Two places in a wood moulder use this part, each with an M10 cap screw and a spring washer, so 2,400 are needed a year. Under the lift screw's 24 mm end it stops the descending nut, whose flat face begins at 26 mm diameter and has screw heads standing down from it outside 39 mm; 50 N on the 87 mm crank, at 1 mm of lift a turn and 10% efficiency, brings 50 x 2π x 87 x 0.1 = 2.7 kN. On the motor shaft it holds a pulley with a 28 mm bore, chamfered to 29 mm, and an 8 mm wide keyway reaching 17.3 mm from the axis, where the shaft ends 1 mm inside the pulley's face.

One size can serve both places if its diameter suits the nut as well as the pulley. The pulley's keyway needs more than 35.5 mm to be covered to its corners, and the screw heads under the nut allow less than 39. At 36 mm the washer closes the keyway and passes 1.5 mm inside the heads.

The nut then lands on a ring from 26 to 36 mm, 487 mm² in area, so 2.7 kN presses with 5.6 N/mm².

On the motor the shaft doesn't support the middle. The screw's pull bends the washer across the pulley's bore, and in the other place the nut bends it round the screw head. A thickness of 6 mm keeps it stiff in both.

The 10.5 mm hole clears M10. A flat ring like this is cut by laser from mild steel plate, deburred and zinc plated, with no turning.

CAD program (CadQuery, mm):

```python
"""End washer."""

import cadquery as cq

END_WASHER = (10.5, 36)
END_WASHER_T = 6


def make_washer(bore, d, t):
    return cq.Workplane("XY").circle(d / 2).circle(bore / 2).extrude(t)


result = make_washer(*END_WASHER, END_WASHER_T)
```
